We need the plate that carries everything on a small classroom robot. Datum: centre line, midway along the wheel mounts; y runs back, in mm.

All fixings are M3 on a 12.7 grid:
- Wheel mounts, 60 long, below: (±44.45, ±19.05), (±69.85, ±19.05); their 3.4 pegs at (±57.15, ±19.05)
- Sensor carrier: (±19.05, −57.15). Its front follows an arc of radius 137.5 about (0, 73)
- Skid: (±19.05, 95.25)
- Controller posts: x −19.05 and 31.75, y −6.35 and 57.15
- Board clips: (6.35, 69.85) and (57.15, 82.55); the first also has 3.5 pegs at (6.35, 57.15) and (6.35, 82.55)

Pupils bolt add-ons to any spare grid point and set bare boards on top. The tyres' inner faces are at x = ±82.5. The robot spins about (0, −10), and nothing may pass 140 from there.

A hand presses with 30 N near the middle; each wheel answers with 11 N at x = ±86.5. Indoor use, 200 a year.

Bare boards will lie on it, so the plate must insulate. PLA printed flat does that, and 138 holes cost no drilling. I make it 3 mm thick and solid, so that screw heads don't crush it.

The hand load bends it between the wheels. Counting only the 60 mm strip between the mounts, less four holes, the stress is 11 x 80 / 67 = 13 MPa, against about 50 for PLA.

The holes are 3.8 mm, which gives M3 screws 0.8 mm of play and lets the 3.4 and 3.5 mm pegs in. At 151 mm wide, the sides stay 7 mm inside the tyres. The front edge is an arc of 138 mm radius about the carrier's own centre, so it covers the carrier's wall by 0.5 mm, and 42 mm corners lead into the sides.

Square rear corners would swing 147 mm from the spin centre. A half-round tail swings 126. The lower edge has a 0.4 mm chamfer against the flare of the first layer.

The model, in FreeCAD:

```python
"""Deck."""

import math

import FreeCAD as App
import Part
from FreeCAD import Vector

GRID, GRID_HOLE = 12.7, 3.8
DECK_W = 151
DECK_T = 3
NOSE_Y, NOSE_R, CORNER_R, TAIL_Y = -65, 138, 42, 40.5
NOSE_CENTRE = NOSE_Y + NOSE_R
FIRST_ROW = -4.5 * GRID
HOLES_IN_ROW = (4, 10, 10, 12, 12, 12, 12, 12, 12, 10, 10, 10, 8, 4)
BED_CHAMFER = 0.4


def deck_outline():
    """A flat arc with round corners at the nose, straight sides and a half-round tail."""
    half = DECK_W / 2
    # The corner arcs touch the nose arc at this angle from the centre line
    angle = math.asin((half - CORNER_R) / (NOSE_R - CORNER_R))
    nose_x = NOSE_R * math.sin(angle)
    nose_y = NOSE_CENTRE - NOSE_R * math.cos(angle)
    corner_x = half - CORNER_R
    corner_y = NOSE_CENTRE - (NOSE_R - CORNER_R) * math.cos(angle)
    middle = (angle - math.pi / 2) / 2
    mid_x = corner_x + CORNER_R * math.cos(middle)
    mid_y = corner_y + CORNER_R * math.sin(middle)

    nose_left, nose_right = Vector(-nose_x, nose_y, 0), Vector(nose_x, nose_y, 0)
    side_left, side_right = Vector(-half, corner_y, 0), Vector(half, corner_y, 0)
    tail_left, tail_right = Vector(-half, TAIL_Y, 0), Vector(half, TAIL_Y, 0)
    outline = [
        Part.Arc(nose_left, Vector(0, NOSE_Y, 0), nose_right),
        Part.Arc(nose_right, Vector(mid_x, mid_y, 0), side_right),
        Part.LineSegment(side_right, tail_right),
        Part.Arc(tail_right, Vector(0, TAIL_Y + half, 0), tail_left),
        Part.LineSegment(tail_left, side_left),
        Part.Arc(side_left, Vector(-mid_x, mid_y, 0), nose_left),
    ]
    return Part.Face(Part.Wire([curve.toShape() for curve in outline]))


deck = deck_outline().extrude(Vector(0, 0, DECK_T))
deck = deck.makeChamfer(BED_CHAMFER, [e for e in deck.Edges if e.CenterOfMass.z < 0.01])

holes = []
for row, count in enumerate(HOLES_IN_ROW):
    for i in range(count):
        position = Vector((i - (count - 1) / 2) * GRID, FIRST_ROW + row * GRID, 0)
        holes.append(Part.makeCylinder(GRID_HOLE / 2, DECK_T, position))

result = deck.cut(holes)
Part.show(result)
```
